UV-C lamps burn inside a robot's round body, and light must not leak through the upright joint between its front and rear covers. There is a joint on each side. Design what closes it: 800 a year.

Heights are from the floor, distances from the body's axis.

- Both covers are 3 mm ABS with an inside radius of 217. The joint is 0.8 mm wide.
- The lamp openings reach from height 400 to 1,069. The covers end at 1,158.
- A plate of radius 216.5 fills the body up to height 384. A higher plate is cut back to 213.2 at the joint, and so is an upright post.
- An M4 screw enters through the front cover, 7 mm forward of the joint at height 1,146. It goes into a bracket whose face is at 213.5.

The front cover is taken off for service, while your piece stays with the rear one.

The piece has to overlap a 0.8 mm slit from inside and fit the 3.5 mm left before the bracket. A flat strip of 3 mm ABS V0 does it, routed from sheet, as ABS melts and gives off toxic fumes under a laser. At 30 mm wide its edges touch the 217 mm wall while its middle stands off by only 0.5 mm, so it needs no bending.

Half the width is bonded to the rear cover, ABS to ABS. The other 15 mm laps behind the front cover, which makes light turn twice to get out and also lines up the two edges.

It is 770 mm long, from height 386 to 1,156, and covers the lamp openings' full height. A start at 392, just below the openings, would leave the joint open for 8 mm above the lower plate, and light would leak there. So the strip ends 2 mm above the plate, and a piece of black EPDM foam, 30 x 3 mm and 3 mm thick, is stuck under its lower end and squeezed to 2 mm on the plate. The rear cover is put on 2 mm high and then lowered, so that the plate's edge doesn't drag the foam off. One 4.5 mm hole lets the cover's screw pass into the bracket and clamp cover and strip together. The corners have a 2 mm radius.

CAD program (CadQuery, mm):

```python
"""Seam strip, drawn flat: x = 0 is the joint, with the front at -x, and y = 0 is the lower end, at height 386."""

import cadquery as cq

CLEAR = {3: 3.4, 4: 4.5, 5: 5.5, 6: 6.6, 8: 9, 10: 11}
WALL = 3
STRIP_W = 30
SEAM_SCREW_X = -7
SEAM_SCREW_TOP = 1146
STRIP_Z = 386  # 2 mm above the lower plate, for the foam under this end
STRIP_TOP = 1156

height = STRIP_TOP - STRIP_Z
screw = SEAM_SCREW_TOP - STRIP_Z

lap = (
    cq.Workplane("XY")
    .box(STRIP_W, height, WALL, centered=(True, False, False))
    .edges("|Z")
    .fillet(2)
    .faces(">Z")
    .workplane(origin=(0, 0, 0))
    .pushPoints([(SEAM_SCREW_X, screw)])
    .hole(CLEAR[4])
)

result = lap
```
